A robot joint needs a lid over its drive electronics. People lean on it and technicians take it off.

Heights count along the joint's axis from the centre of its housing.

- Housing rim: Ø116, cut at 15°, crossing the axis at 45.9 mm.
- A 3 mm foam gasket lies on that rim and seals when squeezed to 2 mm.
- Four threaded M3 posts on a 96 mm circle, at 45° to the rim's high side, end at 67.6 mm. The screws are M3 x 8.
- Wire loops rise to 71.6 mm over the middle.
- IP54, 0 to 45 °C, knocks from hands and tools.
- No sharp edges, and no screw heads standing proud.
- 6,000 a year.

PC-ABS takes knocks, and 6,000 a year justify a mould. It parts just above the slanted edge, so the cap draws straight off along the joint's axis with 0.6 to 1° of draft. Only the sides of the grooves and the screw holes are drawn without any; they need 1° too before the mould is cut.

The wall is 2.8 mm. The top stands at 75 mm, so its underside clears the wires by 0.6 mm. Someone who leans on the middle with 100 N bends it by about 1 mm, and it then touches the wires; they are loose loops and give way. A bead 7 mm wide overlaps the housing by 2.8 mm and shields the gasket from splashes. Inside, a shoulder stops 2 mm above the rim once the cap sits on its posts, so the posts set the squeeze and not the technician.

Each screw sits in a Ø8 well on a 2.2 mm floor, and its boss runs into the side wall. The top edge is rounded to 4 mm, which keeps the wells on the flat; at 8 mm they would cut into the curve, and their rims would come to 74° there. Grooves 1 mm deep rib the top round a plain field; they leave 1.8 mm of wall.

Left plain, the bead's lower outer edge would come to a sharp 74° on the rim's low side, and the rims of grooves and wells would be square. Each has a radius of 0.5 mm. The grooves end on the flat of the top, so the radius runs all round them. The mould parts where the bead's lower radius meets its side, or the cap would catch in it.

The part in build123d (millimetres):

```python
"""Large cap."""

import math
from functools import cache
from build123d import *

CLEARANCE = {2: 2.4, 3: 3.4, 4: 4.5}
DRAFT = 1
SEAM = 5  # gap between two modules, through which a spanner reaches the coupling screws
LEDGE = 0.8  # the flange stands this far into the seam and carries the sealing band
STEP = 0.5  # the barrel stands this far over neck and branch
SLANT = 15  # of the cap's seam
SKIRT = 2.8  # the cap's bead overlaps the housing
GASKET_ROOM = 2
SHIELD_PLATE = 3
SHIELD_LIP = 1.5
WAVE_SPRING = 1
RING_GAP, RING_THICK, WHEEL_THICK, WASHER_THICK = 0.8, 1, 1.5, 1
WHEEL_AT = RING_GAP + RING_THICK
DISCS_AT = WHEEL_AT + WHEEL_THICK + WASHER_THICK
DISC_CONE, SHIM = 0.25, 0.5  # the shim is chosen in steps of 0.1 to leave this cone, where the discs' force hardly changes with their height
HUB_PILOT = 1.5
POST = 15
CAP_POST = 10
PLATE_THICK = 3
PLATE_TOP = POST + PLATE_THICK
BOARD_AT, BOARD_THICK = PLATE_TOP + POST, 1.6


class Size:
    """One size of joint module. z runs along the joint's axis toward the cap, x along the branch."""

    def __init__(self, neck, shield, cap_seam, cap_top, cap_edge, cap_wall, bead, bead_wide, cap_screws, post_circle, well, **others):  # the cap needs none of the others
        self.cap_seam, self.cap_top, self.cap_edge, self.cap_wall = cap_seam, cap_top, cap_edge, cap_wall
        self.bead, self.bead_wide = bead, bead_wide
        self.cap_screws, self.post_circle, self.well = cap_screws, post_circle, well
        self.barrel = neck + STEP
        self.cap_seat = shield + BOARD_AT + BOARD_THICK + CAP_POST


LARGE = Size(
    name="Large", neck=57.5, rim=-66, branch=69.5, crease=((0, -26.5), (30, -37), (58, -61.5)),
    cap_seam=43, cap_top=75, cap_edge=4, cap_wall=2.8, bead=60.5, bead_wide=7, cap_screws=4, post_circle=48, well=8,
    # coupling
    recess=3.5, pilot=55, screw=4, screws=10, screw_circle=49, screw_long=12, washer=0, thread=9, keyhole=8.6, twist=10, spigot=43.5,
    # inside of the housing
    room=55, bulkhead=-33, bulkhead_thick=5, nose=-41, nose_r=22.5, sleeve=46, rib_top=-20,
    pocket=53.5, pocket_floor=28, boss=8, window=(-10, 24, 18), tie_at=34,
    # size 25 reducer
    gear="SHG-25-120", gear_bore=55, ratio=121, gear_screws=12, brim_circle=51, brim_screw=30, brim=3, race=42.5, outer_wide=19, spline_wide=11, spline_circle=38.5,
    spline_screws=16, spline_screw=14, spline_grip=7.5, teeth=31.5, spline_pilot=(33, 2.5), cam=(-63, -53), cam_bore=23, flange_hub=7.5, o_ring=(90, 1.5), circlip=(22, 1.2),
    # motor, brake, encoders and drive
    stator=85, stator_bore=52, stack=(-20, 8), end_turns=7, rotor_seat=28, shaft_bore=19, bearing=(25, 37, 7), bearing_name="6805", inner_ring=28.8, seal=(32, 4), inner_seal=(21, 29, 4),
    shield=23, plate=52, hub_thread=24, friction=40, shim=35, reader=(17, 36, 270), code_ring=(49, 30), tube=(18, 15), hub_screw=170,
    wheel=(28, 18.5, 1.5), flank=38, spoke=5.5, spoke_root=8, pin=(31.5, 205), pin_stem=6, pin_head=11, bush=12, bush_collar=14, brake="Large brake",
    disc=(39.6, 25.5, 0.5, 1.3), discs=3, disc_force=110, lead_hole=(37.5, 8), board=52.5, grommet=(4, 9),
    sockets=dict(J1=(-31, 0), J2=(30, 0), J3=(0, 30), J4=(-14, -12), J5=(37, -11), J6=(-38, -11), J7=(-6, -37), J8=(6, -37)),
    leads=dict(J1=32, J2=38, J3=55, J4=34, J5=55, J6=46, J7=55, J8=50), arch=10, motor_leads=("AWG16 PTFE", 9.5, 2.1), shaft_net="+48V",
    rated=140, peak=207, speed=150, motor_torque=2.3,  # the brake slips at 2.1 N m on the rotor
    grams=dict(flexspline=115, outer=510, inner=405, spline=205, cam=205, stator=640, rotor=270, ring=16, reader=4, disc=2.8, inner_seal=2.5, shim=1.8))
SMALL = Size(
    name="Small", neck=37.5, rim=-50, branch=47.5, crease=((0, -24.5), (20, -29), (38, -41.5)),
    cap_seam=29.5, cap_top=60, cap_edge=6, cap_wall=2.2, bead=39.7, bead_wide=6.5, cap_screws=3, post_circle=30, well=7,
    # coupling
    recess=2.5, pilot=35.5, screw=3, screws=8, screw_circle=31, screw_long=10, washer=0.5, thread=7.5, keyhole=6.8, twist=13, spigot=26.5,
    # inside of the housing
    room=35.3, bulkhead=-28, bulkhead_thick=4, nose=-34, nose_r=15.5, sleeve=27.5, rib_top=-17.5,
    pocket=34.3, pocket_floor=19, boss=7, window=(-8, 15, 14), tie_at=21,
    # size 14 reducer
    gear="SHG-14-100", gear_bore=35, ratio=101, gear_screws=8, brim_circle=32, brim_screw=20, brim=2, race=25, outer_wide=12, spline_wide=8.5, spline_circle=22,
    spline_screws=8, spline_screw=12, spline_grip=7, teeth=17.8, spline_pilot=(19, 2), cam=(-48, -41), cam_bore=15, flange_hub=6, o_ring=(55, 1), circlip=(14.3, 1),
    # motor, brake, encoders and drive
    stator=50, stator_bore=30, stack=(-18.5, -4.5), end_turns=4.5, rotor_seat=19.5, shaft_bore=11, bearing=(17, 26, 5), bearing_name="6803", inner_ring=19.9, seal=(23, 3), inner_seal=(13, 19, 3),
    shield=8, plate=33.5, hub_thread=16, friction=28, shim=24, reader=(11, 24, 250), code_ring=(29, 20), tube=(10, 8), hub_screw=205,
    wheel=(19, 14, 2.5), flank=28, spoke=10, spoke_root=1.5, pin=(21.5, 140), pin_stem=4, pin_head=9, bush=5.5, bush_collar=9, brake="Brake",
    disc=(27.7, 17.3, 0.4, 1), discs=1, disc_force=80, lead_hole=(21.5, 5), board=34, grommet=(2.6, 7),
    sockets=dict(J1=(-21, 0), J2=(15, 0), J3=(0, 13.5), J4=(-13, -8), J5=(22, -10.5), J6=(-19, 11), J7=(-10, -19.5), J8=(0.5, -22.5)),
    leads=dict(J1=23, J2=30, J3=50, J4=32, J5=48, J6=40, J7=50, J8=45), arch=8.5, motor_leads=("AWG22 PTFE", 2, 1.2), shaft_net="+48V_FUSED",
    rated=14, peak=34, speed=180, motor_torque=0.45,  # the brake slips at 0.34 N m on the rotor
    grams=dict(flexspline=40, outer=165, inner=95, spline=60, cam=42, stator=110, rotor=40, ring=5, reader=2, disc=1.2, inner_seal=1, shim=0.9))


def polar(r, angle):
    return r * math.cos(math.radians(angle)), r * math.sin(math.radians(angle))


def spaced(count):
    """Evenly spaced angles that straddle the x axis."""
    return [(k + 0.5) * 360 / count for k in range(count)]


def circle_of(r, count):
    return [polar(r, a) for a in spaced(count)]


def lean(length, angle=DRAFT):
    return length * math.tan(math.radians(angle))


def section(points):
    """A half section (radius, z), to revolve about z."""
    with BuildSketch(Plane.XZ) as half:
        with BuildLine():
            Polyline(*points, close=True)
        make_face()
    return half.sketch


def seam_plane(s, above=0):
    """The slanted plane of the cap's lower edge, or one parallel to it."""
    return Plane.XY.offset(s.cap_seam + above / math.cos(math.radians(SLANT))).rotated((0, -SLANT, 0))


def cap_outline(s, inset):
    """The cap's dome, or the room in it: drafted side, rounded (large) or bevelled (small) edge, flat top."""
    low, top = s.cap_seam - lean(s.bead, SLANT) - 2, s.cap_top - inset
    foot = s.barrel - inset + lean(s.cap_seam - low)
    crown = foot - lean(top - low)
    with BuildSketch(Plane.XZ) as half:
        Polygon((0, low), (foot, low), (crown, top), (0, top), align=None)
        corner = half.vertices().group_by(Axis.Y)[-1].sort_by(Axis.X)[-1]
        if s is LARGE:
            fillet(corner, s.cap_edge - inset)
        else:
            chamfer(corner, s.cap_edge - 0.6 * inset)
            fillet([v for v in half.vertices() if v.X > 1 and v.Y > low + 1], 4 - inset)
    return half.sketch.rotate(Axis.Z, 180)


GROOVE_PITCH, GROOVE_WIDE, GROOVE_DEEP, GROOVES, PLAIN_FIELD = 6, 2, 1, 17, (30, 76)
FACET_FROM, FACET_SLOPE = 25, 28
CAP_FLOOR = 2.2
GROOVE_END = 51  # the grooves stay within this radius, on the flat of the top
EDGE_ROUND = 0.5  # radius of the bead's lower edge and of the rims of grooves and wells


def groove_runs(s):
    """Each groove's place across the top and its two ends, round the plain field and short of the wells."""
    wide, long = PLAIN_FIELD
    wells, runs = circle_of(s.post_circle, s.cap_screws)[0][0] - s.well / 2 - 2, []
    for k in range(GROOVES):
        x = (k - GROOVES // 2) * GROOVE_PITCH
        end = math.sqrt(GROOVE_END ** 2 - x ** 2)
        if abs(x) > wells:
            end = min(end, wells)
        runs += [(x, long / 2, end), (x, -end, -long / 2)] if abs(x) < wide / 2 else [(x, -end, end)]
    return runs


def cap_facets(s, inset):
    """The planes of the small cap's two lens-shaped side facets."""
    sides = (1, -1) if s is SMALL else ()
    return [Plane((0, side * FACET_FROM, s.cap_top), x_dir=(1, 0, 0), z_dir=(0, *polar(1, 90 - side * FACET_SLOPE))).offset(-inset) for side in sides]


@cache
def cap_skin(s):
    with BuildPart() as skin:
        revolve(section([(0, 0), (s.bead + lean(s.cap_seam), 0), (s.bead - lean(s.cap_top - s.cap_seam), s.cap_top), (0, s.cap_top)]).rotate(Axis.Z, 180), Axis.Z)
        split(bisect_by=seam_plane(s, s.bead_wide), keep=Keep.BOTTOM)
        fillet(skin.edges().sort_by(Axis.Z)[-1], 1)
        revolve(cap_outline(s, 0), Axis.Z)
        split(bisect_by=seam_plane(s), keep=Keep.TOP)
        seam = seam_plane(s)
        fillet(skin.edges().sort_by(Axis(seam.origin, seam.z_dir))[0], EDGE_ROUND)  # the bead's lower edge
        for facet in cap_facets(s, 0):
            split(bisect_by=facet, keep=Keep.BOTTOM)
        if s is LARGE:  # ribbed top, round a plain field
            with BuildSketch(Plane.XY.offset(s.cap_top - GROOVE_DEEP)):
                for x, start, end in groove_runs(s):
                    with Locations((x, (start + end) / 2)):
                        SlotOverall(end - start, GROOVE_WIDE, rotation=90)
            extrude(amount=2 * GROOVE_DEEP, mode=Mode.SUBTRACT)
        with BuildSketch(Plane.XY.offset(s.cap_top + 1)):
            with Locations(*circle_of(s.post_circle, s.cap_screws)):
                Circle(s.well / 2)
        extrude(amount=s.cap_seat + CAP_FLOOR - s.cap_top - 1, taper=DRAFT, mode=Mode.SUBTRACT)
        if s is LARGE:  # the rims of grooves and wells all lie on the flat of the top
            top = skin.faces().sort_by(Axis.Z)[-1]
            fillet([edge for wire in top.inner_wires() for edge in wire.edges()], EDGE_ROUND)
    return skin.part


@cache
def cap_room(s):
    """The cap's inside: skirt, shoulder for the gasket, screw bosses and holes."""
    skirt = s.barrel + 0.05
    with BuildPart() as room:
        revolve(section([(0, 0), (skirt + lean(s.cap_top, 0.6), 0), (skirt, s.cap_top), (0, s.cap_top)]).rotate(Axis.Z, 180), Axis.Z)
        split(bisect_by=seam_plane(s, SKIRT + GASKET_ROOM), keep=Keep.BOTTOM)
        revolve(cap_outline(s, s.cap_wall), Axis.Z)
        split(bisect_by=seam_plane(s), keep=Keep.TOP)
        for facet in cap_facets(s, s.cap_wall):
            split(bisect_by=facet, keep=Keep.BOTTOM)
        with BuildSketch(Plane.XY.offset(s.cap_top)):
            with PolarLocations(s.post_circle + s.well / 2, s.cap_screws, 180 / s.cap_screws):
                SlotCenterToCenter(s.well, s.well + 3.6)
        extrude(amount=s.cap_seat - s.cap_top, taper=DRAFT, mode=Mode.SUBTRACT)
        with BuildSketch(Plane.XY.offset(s.cap_seat)):
            with Locations(*circle_of(s.post_circle, s.cap_screws)):
                Circle(CLEARANCE[3] / 2 + 0.1)
        extrude(amount=CAP_FLOOR)
    return room.part


@cache
def make_cap(s):
    with BuildPart() as cap:
        add(cap_skin(s))
        add(cap_room(s), mode=Mode.SUBTRACT)
    return cap.part


result = make_cap(LARGE)
```
